Needed 100,000 times a year, this is the upper half of a slide-in battery's case, and the user pulls the pack out by it with up to 30 N. From the pack's nose on the centre line at the joint, the tray below has a 31 × 57 mm outline with a lip 0.4 mm high set 0.58 mm in from the outside, and two sprung catches 5.6 mm wide in its side walls at y 45.8 that rise to z 3.6 and bend inward. The cell's top is at z 4.25 and may swell by 0.5 mm, a charge board 26.6 mm wide and 0.8 mm thick stands at y 5 up to z 4.75, forward sockets of 9 × 5 mm and 7.5 × 2.5 mm sit at x 4.5 and −7.4, z −0.25, the aircraft's ribs pass at z 6.25, only the part behind y 49.5 stays outside, and a label of 18 × 35 mm goes on top.

Between the cell and the aircraft's ribs there is little height. The lid is 6 mm high with a 1.1 mm ABS wall, which leaves 0.65 mm for the cell to swell and 0.25 mm under the ribs. ABS moulds thin and can be welded to a like tray.

A step in the rim takes the tray's lip with 0.03 mm of play. Windows 7.6 mm wide in both sides leave the catches free to bend, with 1 mm at each edge.

The grip is a ridge 12 × 2 mm and 0.6 mm high, centred at y 53.2. There it stays outside the aircraft, so it needs no clearance under the ribs. Its sloped sides release from the mould.

The label lies in a recess 0.1 mm deep, so that its edge does not catch as the pack slides. Ribs inside hold the charge board upright, and half-windows in the nose fit round the two sockets.

The part in FreeCAD (millimetres):

```python
"""Battery lid. The brief's datum, the pack's nose on the centre line at the joint, lies here at x 0, y -21, z 47."""

import math
import FreeCAD as App
import Part
from FreeCAD import Vector

WALL = 1.2
DRAFT, RIB_DRAFT = 1, 0.6
PACK_W, PACK_FOOT, PACK_SEAM, PACK_TOP = 31, 40.5, 47, 53
PACK_REAR, PACK_CORNER, PACK_EDGE = 36, 4, 2.8
PACK_NOSE = -21
PACK_WALL = 1.1
PACK_LIP = 0.4
GRIP_Y, GRIP_L, GRIP_W, GRIP_H = 32.2, 12, 2, 0.6
LABEL_W, LABEL_REAR, LABEL_L, LABEL_DEEP = 18.4, 24.4, 36, 0.1
CATCH_Y = 24.8
CATCH_W = 5.6
CATCH_SLIT = 1
CHARGER_Y = -16
CHARGER_W = 26.6
SMALL_BOARD_T = 0.8
POWER_X = 4.5
POWER_W = 9
POWER_H = 5
USB_X, USB_W, USB_H = -7.4, 7.5, 2.5  # micro USB type B socket
PACK_Z = (PACK_FOOT + PACK_TOP) / 2


def arc_loop(radius, z, arcs):
    """A closed wire of arcs (x, y, start angle, end angle), joined by straight lines."""
    curves = [Part.makeCircle(radius, Vector(x, y, z), Vector(0, 0, 1), start, end) for x, y, start, end in arcs]
    edges = []
    for curve, following in zip(curves, curves[1:] + curves[:1]):
        edges += [curve, Part.makeLine(curve.Vertexes[-1].Point, following.Vertexes[0].Point)]
    return Part.Wire(edges)


def rectangle(xs, ys, z, inset=0, corner=0):
    """A rectangle at height z, drawn in by inset, with sharp or round corners."""
    x0, x1 = min(xs) + inset, max(xs) - inset
    y0, y1 = min(ys) + inset, max(ys) - inset
    if not corner:
        return Part.makePolygon([Vector(x0, y0, z), Vector(x1, y0, z), Vector(x1, y1, z), Vector(x0, y1, z), Vector(x0, y0, z)])
    r = corner - inset
    return arc_loop(r, z, [(x1 - r, y1 - r, 0, 90), (x0 + r, y1 - r, 90, 180), (x0 + r, y0 + r, 180, 270), (x1 - r, y0 + r, 270, 360)])


def block(xs, ys, root, tip, draft=RIB_DRAFT, corner=0):
    """A drafted rib, pad or pocket along z, which spans xs and ys at its root."""
    base = rectangle(xs, ys, root, 0, corner)
    if not draft:
        return Part.Face(base).extrude(Vector(0, 0, tip - root))
    inset = abs(tip - root) * math.tan(math.radians(draft))
    return Part.makeLoft([base, rectangle(xs, ys, tip, inset, corner)], True, True)


def about(middle, width):
    return middle - width / 2, middle + width / 2


def tub(xs, ys, rim, floor, corner, edge):
    """A drafted, round-edged body from its rim to its floor."""
    solid = block(xs, ys, rim, floor, DRAFT, corner)
    return solid.makeFillet(edge, [e for e in solid.Edges if abs(e.CenterOfMass.z - floor) < 1e-4])


def pack_body(floor, inset=0):
    return tub(about(0, PACK_W - 2 * inset), (PACK_NOSE + inset, PACK_REAR - inset), PACK_SEAM, floor - inset, PACK_CORNER - inset, PACK_EDGE - inset)


def pack_band(inset, low, high):
    return block(about(0, PACK_W - 2 * inset), (PACK_NOSE + inset, PACK_REAR - inset), low, high, 0, PACK_CORNER - inset)


def pack_ports():
    """Windows in the nose for the power and the charging socket."""
    return [block(about(x, w + 0.3), (PACK_NOSE - 1, PACK_NOSE + 2), *about(PACK_Z, h + 0.3), 0) for x, w, h in ((POWER_X, POWER_W, POWER_H), (USB_X, USB_W, USB_H))]


def pack_half(floor):
    core = pack_body(floor, PACK_WALL / 2)
    ribs = []  # slots for the charge board
    for s in (1, -1):
        for y in (CHARGER_Y - 0.05 - WALL / 2, CHARGER_Y + SMALL_BOARD_T + 0.05 + WALL / 2):
            rib = block((s * (CHARGER_W / 2 - 0.8), s * PACK_W / 2), about(y, WALL), floor, PACK_SEAM + 1)
            ribs.append(rib.common(core))
    half = pack_body(floor).cut(pack_body(floor, PACK_WALL))
    return half.fuse(ribs).removeSplitter()


def catch_windows():
    return [block((s * (PACK_W / 2 - 1.5), s * PACK_W), about(CATCH_Y, CATCH_W + 2 * CATCH_SLIT), PACK_SEAM - 0.5, PACK_TOP + 1, -DRAFT) for s in (1, -1)]


def grip_outline(z, inset=0):
    x = (GRIP_L - GRIP_W) / 2
    return arc_loop(GRIP_W / 2 - inset, z, [(x, GRIP_Y, -90, 90), (-x, GRIP_Y, 90, 270)])


def make_battery_lid():
    lid = pack_half(PACK_TOP)
    lid = lid.cut([pack_band(PACK_WALL / 2, PACK_SEAM, PACK_SEAM + PACK_LIP + 0.05), *pack_ports(), *catch_windows()])
    lid = lid.cut(block(about(0, LABEL_W), (LABEL_REAR - LABEL_L, LABEL_REAR), PACK_TOP - LABEL_DEEP, PACK_TOP, 0, 0.5))
    grip_inset = GRIP_H * math.tan(math.radians(35))
    grip = Part.makeLoft([grip_outline(PACK_TOP), grip_outline(PACK_TOP + GRIP_H, grip_inset)], True, True)
    return lid.fuse(grip).removeSplitter()


result = make_battery_lid()
Part.show(result)
```
